This folding arm carries one rotor motor of a small quadcopter; 50,000 a year. Datum: hinge axis and the seam with a cover below. Angles run anticlockwise from the arm's line, seen from above.

- Hinge post: 5.8 mm at its top, widening downward by 0.55° a side. Upper jaw 8.7 mm above the seam.
- Fork: flat stops 6 mm either side of the arm's line; travel 127°.
- Sprung nub: 45° flanks, 0.5 mm tip, 5.2 mm from the axis when free, height 5.8–8.2 mm; at 141° open, 268° folded.
- Motor: axis at 84 mm, face 6.3 mm high, base 16 mm, pilot 6 mm, three M1.6 on a 12 mm circle from 0°; 18 mm bell begins 2.8 mm above the face; leads 5.2–7.2 mm inboard.
- Cover: two 1.4 mm tapping screws at 21 and 56 mm.
- Five wires, up to 0.9 mm, leave beside the post; their 1.5 mm wide sleeve must stop in the arm.
- Load: 0.93 N lift, 10 mN m.

Wires, hinge and motor seat all fit one ABS moulding, open below so that wires are laid in, not threaded. The beam is a channel about 11.6 mm wide and 8 mm high with 1.1 mm walls. Lift gives 70 N mm near the root and only about 2 MPa, so room for wires sets the section.

The bore follows the post's draft with 0.1 mm of clearance. Two 45° notches, 127° apart, have a 0.3 mm floor, narrower than the nub's tip, so the nub seats on both flanks. The wires leave through a slot below that band.

A solid top and a bulkhead stiffen the root where it meets the stops. The bulkhead's 1.2 mm slot passes the wires but not their sleeve, which takes any pull.

At the end, a 1.6 mm plate carries the motor. A cup 3 mm deep surrounds it and clears the bell by nearly 0.4 mm.

CAD program (build123d, mm):

```python
"""Front right arm."""

import math
from functools import cache
from build123d import *

CUT = Mode.SUBTRACT
RIB = 1.4
PLAY = 0.2  # across the motor's pilot
ARM_LENGTH = 84
ARM_ANGLE = 39
FOLD = 127
POST_D = 5.8
POST_DRAFT = 0.55
HINGE_FIT, END_FLOAT = 0.1, 0.1  # across the greased post, to which the arms' core pins are gauged, and to each jaw
LEAD_IN = 0.3
RAMP = 45
NOTCH_R, NOTCH_FLOOR = 5.45, 0.3  # narrower than the nub's tip, which so bears on both flanks
ROOT_R, ROOT_END, ARM_TOP, ARM_WALL, ARM_BEVEL = 6, 9, 8.6, 1.1, 1.6
FRONT_SPLIT = 30
HEEL_SLOT = 4.1
RING_HOLLOW = 4.5
POD_R, POD_RIM_R, CUP_R, CUP_DEPTH = 11, 10.6, 9.35, 3
COLLAR_H, COLLAR_STEP, POD_DRAFT = 7, 0.15, (1, 1.3)  # the top of a tall pod is set back
MOTOR_Z, SEAT = 36.3, 1.6  # the motor's mounting face above the ground, where the seam is at FRONT_SPLIT, and the plate under it
FRONT_BEAM = [(6, 5.8, 2.8, 8.3), (25, 5.8, 2.6, 8.2), (45, 5.8, 2.6, 8), (62, 5.9, 2.6, 7.8), (70, 6.5, 3.1, 7.9), (78, 7.8, 4.4, 8.2)]
COVER_SCREWS = (21, 56)
WIRE_Y = 3.3
MOTOR_PILOT = 6
MOTOR_PCD = 12
MOTOR_LEADS = (-7.2, -6.2, -5.2)
BIG, SMALL = 1.7, 1.4  # tapping screws
PILOT = {BIG: 1.35, SMALL: 1.1}


def lean(height, draft):
    return abs(height) * math.tan(math.radians(draft))


def inset(points, by):
    """A polygon with every side moved inward."""
    turn = math.copysign(1, sum(a[0] * b[1] - a[1] * b[0] for a, b in zip(points, points[1:] + points[:1])))
    out = []
    for a, b, c in zip(points[-1:] + points, points, points[1:] + points[:1]):
        m, n = (Vector(p[1] - q[1], q[0] - p[0]).normalized() * turn for p, q in ((a, b), (b, c)))
        p = Vector(*b) + (m + n) * (by / (1 + m.dot(n)))
        out.append((p.X, p.Y))
    return out


def prism(points, z0, z1, draft=0.7):
    """The polygon at z0, narrowing toward z1."""
    ends = ((points, z0), (inset(points, lean(z1 - z0, draft)), z1))
    return Solid.make_loft([Wire.make_polygon([(x, y, z) for x, y in ring]) for ring, z in ends], ruled=True)


def slab(x0, x1, y0, y1, z0, z1, draft=0.7):
    return prism([(x0, y0), (x1, y0), (x1, y1), (x0, y1)], z0, z1, draft)


def block(x0, x1, y0, y1, z0, z1):
    return Solid.make_box(abs(x1 - x0), abs(y1 - y0), abs(z1 - z0), Plane((min(x0, x1), min(y0, y1), min(z0, z1))))


def peg(x, y, d, z0, z1, draft=0.7):
    """A boss or cored hole of diameter d at z0, narrowing toward z1."""
    base = Plane((x, y, z0), z_dir=(0, 0, z1 - z0))
    if not draft:
        return Solid.make_cylinder(d / 2, abs(z1 - z0), base)
    return Solid.make_cone(d / 2, d / 2 - lean(z1 - z0, draft), abs(z1 - z0), base)


def pin(x, y, d, z0, z1):
    return peg(x, y, d, z0, z1, 0)


def funnel(x, y, d, mouth, way, lead=LEAD_IN):
    """The lead-in of a hole of diameter d that runs up (way 1) or down (-1) from its mouth."""
    return Solid.make_cone(d / 2 + lead, d / 2 - 0.1, lead + 0.1, Plane((x, y, mouth), z_dir=(0, 0, way)))


def evenly(rows, count):
    """Rows at even steps of their first number, on curves through the given ones that never overshoot."""
    rates = [[(v - u) / (b[0] - a[0]) for u, v in zip(a, b)] for a, b in zip(rows, rows[1:])]
    slopes = [rates[0], *([2 * p * q / (p + q) if p * q > 0 else 0 for p, q in zip(a, b)] for a, b in zip(rates, rates[1:])), rates[-1]]
    out = []
    for i in range(count):
        at = rows[0][0] + (rows[-1][0] - rows[0][0]) * i / (count - 1)
        k = max(j for j in range(len(rows) - 1) if rows[j][0] <= at + 1e-9)
        h = rows[k + 1][0] - rows[k][0]
        t = (at - rows[k][0]) / h
        out.append([(1 + 2 * t) * (1 - t) ** 2 * a + t * (1 - t) ** 2 * h * p + t * t * (3 - 2 * t) * b + t * t * (t - 1) * h * q for a, b, p, q in zip(rows[k], rows[k + 1], slopes[k], slopes[k + 1])])
    return out


def pilot(x, y, size, z0, z1):
    """The hole in which a tapping screw forms its thread, with a lead-in at its mouth z0."""
    lead = Solid.make_cone(size / 2 + 0.1, PILOT[size] / 2, 0.3, Plane((x, y, z0), z_dir=(0, 0, z1 - z0)))
    return lead.fuse(pin(x, y, PILOT[size], z0, z1))


def post_d(depth):
    """The post's diameter so far below its top."""
    return POST_D + 2 * lean(depth - LEAD_IN, POST_DRAFT)


def ramps(depth, tip):
    """The wedge of a detent's nub or notch, from its tip at (0, 0) toward +x."""
    half = tip / 2 + depth / math.tan(math.radians(RAMP))
    return [(0, -tip / 2), (depth, -half), (depth, half), (0, tip / 2)]


def beam(rows, wall, way):
    """An arm (way 1) or its cover (-1) between root and pod: upright flanks, crowned bevels and a flat."""
    rings = []
    for x, half, flat, high in evenly(rows, 19):
        rise = max(0, high - 8) * 0.05 * wall
        half, flat, high, base = half - wall, flat - 0.45 * wall, high - wall - rise, -0.5 * bool(wall)
        knee = high - ARM_BEVEL + 0.25 * wall
        shoulder = half - lean(knee, 2)
        side = [Vector(x, y, way * z) for y, z in ((half, base), (shoulder, knee), ((shoulder + flat) / 2 + 0.05, (knee + high) / 2 + 0.1), (flat, high))]
        other = [Vector(x, -p.Y, p.Z) for p in side]
        rings.append(Wire([Edge.make_line(other[0], side[0]), Edge.make_line(*side[:2]), Edge.make_three_point_arc(*side[1:]), Edge.make_line(side[3], other[3]),
                           Edge.make_three_point_arc(*other[:0:-1]), Edge.make_line(other[1], other[0])]))
    return Solid.make_loft(rings)


def root_block(r, end, z0, z1):
    with BuildPart() as root:
        with BuildSketch(Plane.XY.offset(z0)):
            Circle(r)
            Rectangle(end, 2 * r, align=(Align.MIN, Align.CENTER))
        extrude(amount=z1 - z0, taper=0.6)
    return root.part


def heel_slot():
    """The wires leave the ring here, under the band that has the notches."""
    return prism([(-0.6, 9), (-0.6, 3), (2, -3), (2, -9), (-9, -9), (-9, 9)], -0.5, HEEL_SLOT)


def motor_screws():
    return [(ARM_LENGTH + MOTOR_PCD / 2 * math.cos(math.radians(a)), MOTOR_PCD / 2 * math.sin(math.radians(a))) for a in (0, 120, 240)]


def pod(wall, split):
    rim = MOTOR_Z + CUP_DEPTH - split
    if wall:
        return peg(ARM_LENGTH, 0, 2 * (POD_R - wall), -0.5, rim - CUP_DEPTH - SEAT * wall / ARM_WALL, 1.3)
    if rim < 2 * COLLAR_H:
        return Solid.make_cone(POD_R, POD_RIM_R, rim, Plane((ARM_LENGTH, 0, 0)))
    step = rim - COLLAR_H
    return peg(ARM_LENGTH, 0, 2 * POD_R, 0, step, POD_DRAFT[0]).fuse(peg(ARM_LENGTH, 0, 2 * (POD_R - lean(step, POD_DRAFT[0]) - COLLAR_STEP), step, rim, POD_DRAFT[1]))


def beam_hollow(rows, wall, split):
    """The room in the beam, which dips under the motor's cup."""
    return beam(rows, wall, 1).cut(peg(ARM_LENGTH, 0, 2 * (CUP_R + wall) + 1.6, 40, MOTOR_Z - split - (SEAT + 0.1) * wall / ARM_WALL, 1))


@cache
def arm(rows, split):
    """An arm about its hinge, along x. It opens toward +y."""
    seat = MOTOR_Z - split
    with BuildPart() as part:
        add([root_block(ROOT_R, ROOT_END, 0, ARM_TOP), beam(rows, 0, 1), pod(0, split)])
        add([root_block(ROOT_R - ARM_WALL - 0.1, ROOT_END - ARM_WALL, -0.5, RING_HOLLOW), beam_hollow(rows, ARM_WALL, split), pod(ARM_WALL, split), heel_slot()], mode=CUT)
        # A solid top and a bulkhead bear on the fork's stops; the wires pass a slot that their sleeve cannot
        add([block(5.5, ROOT_END - 0.2, -5.3, 5.3, RING_HOLLOW, ARM_TOP - 0.9), slab(ROOT_END - 0.1 - RIB, ROOT_END - 0.1, -5.25, 5.25, ARM_TOP - 1, 0)])
        add(slab(ROOT_END - 2, ROOT_END + 0.1, -WIRE_Y - 0.6, -WIRE_Y + 0.6, HEEL_SLOT, -0.1, -0.7), mode=CUT)
        # Bore that follows the post's draft, and the detent's notches for open and folded
        bore = post_d(END_FLOAT + ARM_TOP - RING_HOLLOW) + HINGE_FIT
        add(peg(0, 0, bore, RING_HOLLOW, ARM_TOP, POST_DRAFT).fuse(funnel(0, 0, bore, RING_HOLLOW, 1)), mode=CUT)
        with BuildSketch(Plane.XY.offset(HEEL_SLOT - 1)), PolarLocations(NOTCH_R, 2, 180 - ARM_ANGLE, 2 * FOLD):
            Polygon(*ramps(1, NOTCH_FLOOR), align=None)
        extrude(amount=ARM_TOP, taper=-0.6, mode=CUT)
        # The motor's cup, pilot, screw holes and wire slot
        add([peg(ARM_LENGTH, 0, 2 * CUP_R + 0.1, seat + CUP_DEPTH + 0.1, seat)], mode=CUT)
        with Locations((ARM_LENGTH, 0, seat)):
            CounterSinkHole((MOTOR_PILOT + PLAY) / 2, MOTOR_PILOT / 2 + 0.4, SEAT, 90)
        with Locations([(x, y, seat) for x, y in motor_screws()]):
            Hole(0.9, SEAT)
        with BuildSketch(Plane.XY.offset(seat)), Locations((ARM_LENGTH + MOTOR_LEADS[1] - 0.3, 0)):
            SlotOverall(4.6, 2.2)
        extrude(amount=-SEAT, mode=CUT)
        # Bosses for the cover's screws
        add([peg(x, 0, 3.4, 7.4, 0) for x in COVER_SCREWS])
        add([pilot(x, 0, SMALL, 0, 5.5) for x in COVER_SCREWS], mode=CUT)
    return part.part


result = arm(tuple(FRONT_BEAM), FRONT_SPLIT)
```
